- Runs through the middle of a robot joint. It keeps the leads off the spinning motor shaft, and turns with the output so that an encoder at the rear can read the joint's angle.
- z = 0 is the drive's seat, + toward the output.
- Output flange: 25 mm bore from z = 56.4 to 65; the tube is fixed there.
- Motor shaft: 28 mm bore, up to 4,040 rpm, z = -72.5 to 55.5.
- Rear bearing: 25 × 32 × 4 mm, z = -77.5 to -73.5.
- Encoder ring behind it: threaded M25 × 0.5, clamps the bearing's inner ring, ends at z = -83.
- Inside: a plastic liner, 21.9 mm outside, with four leads that twist and rub.
- It carries only the bearing's and encoder's drag. 2,000 a year.

The tube has little to carry but little room: a 22 mm bore for the liner, inside a shaft bored to 28. Drawn stainless tube gives a thin, stiff wall that doesn't rust.

The body is 26 mm outside, so the wall is 2 mm and the gap to the spinning shaft 1 mm. Both ends are turned down to 24.97 mm in a collet. The step at the front sets how far the tube enters the output flange. There it is bonded over 8.6 mm, which is plenty for mere drag. The step at the rear is the shoulder for the bearing.

The rear bearing slides on, and the encoder ring on its thread draws it against that shoulder. Both come off again, so the parts in front of them come out without breaking the bond. The tube is 148.5 mm long and ends 0.5 mm behind the ring.

CAD program (OpenSCAD, mm):

```openscad
// Large cable tube.

$fn = 96;

PLAY = 0.03;
FLOAT = 0.4;  // the tube's rear bearing (tail_bearing) and the motor shaft's front bearing can slide so far in their bores
SPIGOT = 1.5;
HUB_H = 4;
RING_H = 3.5;
RING_NOSE = 2;

flange_t = 6;
brim = 4;
race_h = 24;
spline_h = 14;
out_t = 12;
front_bearing = [35, 47, 7];  // bore, outside diameter, width
rear_bearing = [40, 52, 7];
tail_bearing = [25, 32, 4];
tube_bore = 22;
stack = 26;
coil_h = 5.5;
leg = 25;

// A drive's z is 0 at its seat in the link and rises toward the output; these are the levels of its stack.
brim_top = flange_t + brim;
race_top = brim_top + race_h;
spline_z = race_top + 1;
spline_top = spline_z + spline_h;
face = spline_top + out_t;
housing_end = -stack - 2 * coil_h - 2 - SPIGOT;
shield_z = housing_end + SPIGOT;
bearing_z = shield_z - rear_bearing[2];
shield_end = bearing_z - 2.5;
plate_z = shield_end - leg;
tube_end = plate_z - tail_bearing[2] - RING_NOSE - RING_H - 0.5;

// Half section of (radius, z)
module cable_tube_profile() {
    bore = tube_bore / 2;
    seat = (tail_bearing[0] - PLAY) / 2;
    top = face + HUB_H;
    shoulder = spline_top + front_bearing[2] + FLOAT;
    body = tail_bearing[0] / 2 + 0.5;

    polygon([
        [bore, top],
        [seat - 0.3, top],
        [seat, top - 0.3],
        [seat, shoulder],
        [body, shoulder],
        [body, plate_z],
        [seat, plate_z],
        [seat, tube_end + 0.3],
        [seat - 0.3, tube_end],
        [bore, tube_end]
    ]);
}

module cable_tube() {
    rotate_extrude() cable_tube_profile();
}

cable_tube();
```
